In a powered leg, chain shafts sit in round eccentric carriers that are turned to tension the chain. This part clamps a carrier in its frame and stops it turning.
- Carrier: flange 31 mm across, standing 0.15 mm proud of the frame's face. On it is a boss 24 mm across and 2 mm high, with 15 even notches 2.2 mm wide, their round roots 10.3 mm from the centre.
- Frame: two M3 threads, 17.5 mm either side of the carrier's centre.
- Carrier settings no more than 7° apart.
- The bearing's 1.9 kN acts 1.2 mm off the carrier's centre and tries to turn it.
- Must be freed from outside with one hexagon key.
- 60 a year.

Fifteen notches alone give steps of 24°, far too coarse. I put a single tooth 3° off the line of the two screws. The flat ring can be turned end for end and flipped, so the tooth can stand at −3°, 3°, 177° or 183°. Against a 24° pitch these fall 6° apart.

The carrier's torque is 1.9 kN × 1.2 mm = 2.3 N·m, or about 200 N on the tooth at 11.3 mm. The tooth is 2 mm wide in 2 mm sheet: 200/4 = 50 MPa in shear, easy for 7075. It has 0.1 mm a side in the notch and 0.2 mm at the root.

The body follows the 31 mm flange, with ears of 3.8 mm radius round 3.2 mm holes. Because the flange stands proud, the screws press the ring on it and not on the frame. Everything is one flat outline, so it is laser-cut.

CAD program (CadQuery, mm):

```python
"""Lock ring."""

import math
import cadquery as cq


def polar(r, angle, about=(0, 0)):
    return (about[0] + r * math.cos(math.radians(angle)), about[1] + r * math.sin(math.radians(angle)))


CARRIER_FLANGE_D = 31
CARRIER_SCREW_R = 17.5
RING_THICK = 2
RING_EAR_R = 3.8
RING_TOOTH_AT = -3
NOTCH_WIDTH = 2.2
NOTCH_ROOT = 10.3
CARRIER_BOSS_D = 24


def lock_ring_outline():
    hub_r = CARRIER_FLANGE_D / 2
    # The angle at which the straight flanks touch both the hub and the ear
    touch = math.degrees(math.acos((hub_r - RING_EAR_R) / CARRIER_SCREW_R))
    hx, hy = polar(hub_r, touch)
    ex, ey = polar(RING_EAR_R, touch, (CARRIER_SCREW_R, 0))
    tip = CARRIER_SCREW_R + RING_EAR_R
    return (
        cq.Workplane("XY")
        .moveTo(ex, -ey)
        .threePointArc((tip, 0), (ex, ey))
        .lineTo(hx, hy)
        .threePointArc((0, hub_r), (-hx, hy))
        .lineTo(-ex, ey)
        .threePointArc((-tip, 0), (-ex, -ey))
        .lineTo(-hx, -hy)
        .threePointArc((0, -hub_r), (hx, -hy))
        .close()
    )


tooth_from, tooth_to = NOTCH_ROOT + NOTCH_WIDTH / 2 + 0.1, CARRIER_BOSS_D
tooth_width = NOTCH_WIDTH - 0.2
tooth = (
    cq.Workplane("XY")
    .center(*polar((tooth_from + tooth_to) / 2, RING_TOOTH_AT))
    .slot2D(tooth_to - tooth_from + tooth_width, tooth_width, RING_TOOTH_AT)
    .extrude(RING_THICK)
)
bore = cq.Workplane("XY").circle((CARRIER_BOSS_D + 0.4) / 2).extrude(RING_THICK).cut(tooth)

lock = (
    lock_ring_outline()
    .extrude(RING_THICK)
    .cut(bore)
    .faces(">Z")
    .workplane(origin=(0, 0, 0))
    .pushPoints([(side * CARRIER_SCREW_R, 0) for side in (-1, 1)])
    .hole(3.2)
)

result = lock
```
